- Job: take along the moving end of a cable drag chain that hangs beside a lifting carriage.
- Datum: the carriage plate's middle on its front face; u up, v sideways (negative toward the chain).
- Plate edge at v = −100. It has M6 threads at v = −84, u = −76 and −59.
- A flange 12 mm proud of the face ends at v = −65.
- Chain end: 73 mm wide, centred on v = −207, lying behind the plane of the face. Its two 5.5 mm holes are at u = −65, v = −225 and −189; its base is 4 mm thick, for M5 × 10 screws put in from behind.
- Load: about 15 N of chain and cable, with starts and stops at 167 mm/s.
- Indoors; 40 a year.

Chain and carriage meet in one plane, so a straight flat bar bridges them without a bend. It is laser cut from S235, 176 × 35 × 8 mm, and powder coated.

It starts at v = −68, 3 mm clear of the flange, and ends at −244, where it just covers the chain's width. Two 6.6 mm holes take the M6 screws into the carriage. Two M5 threads take the chain's screws, which pass its 4 mm base and find 6 mm of the bar's 8 mm.

Strength isn't the question. The chain's 15 N acts 123 mm from the screws, 1.8 N m, which the pair, 17 mm apart, holds with about 110 N each. The thickness is there for the threads, and the height gives both M6 holes about 6 mm of steel to the edge. The corners are rounded by 2 mm, as the bar sticks out at the side.

CAD program (FreeCAD, mm):

```python
"""Carrier bar."""

import FreeCAD as App
import Part
from FreeCAD import Vector

CLEAR = {3: 3.4, 4: 4.5, 5: 5.5, 6: 6.6, 8: 9, 10: 11, 16: 18}  # ISO 273 clearance holes
CARRIAGE_Z = 1750
CARRIER_Y = -207
CARRIER_PIN_Z = 1650
END_SCREWS = [(35, side * 18) for side in (-1, 1)]
BAR_Y, BAR_Z, BAR_T, BAR_SCREWS = (-244, -68), (-85, -50), 8, [(-76, -84), (-59, -84)]
UP = Vector(0, 0, 1)


def bore(shape, points, way, d, depth):
    """Plain holes that start at points on the face which looks along way."""
    return shape.cut([Part.makeCylinder(d / 2, depth, p, way * -1) for p in points])


def on(z, points):
    return [Vector(x, y, z) for x, y in points]


def slab(x, y, z):
    """A box between two values on each axis."""
    return Part.makeBox(abs(x[1] - x[0]), abs(y[1] - y[0]), abs(z[1] - z[0]),
                        Vector(min(x), min(y), min(z)))


BAR_TAPS = [(CARRIER_PIN_Z - CARRIAGE_Z + u, CARRIER_Y + v) for u, v in END_SCREWS]

bar = slab(BAR_Z, BAR_Y, (0, BAR_T))
bar = bar.makeFillet(2, [e for e in bar.Edges if e.BoundBox.ZLength > BAR_T / 2])
bar = bore(bar, on(BAR_T, BAR_SCREWS), UP, CLEAR[6], BAR_T)
bar = bore(bar, on(BAR_T, BAR_TAPS), UP, 5, BAR_T)

result = bar
Part.show(result)
```
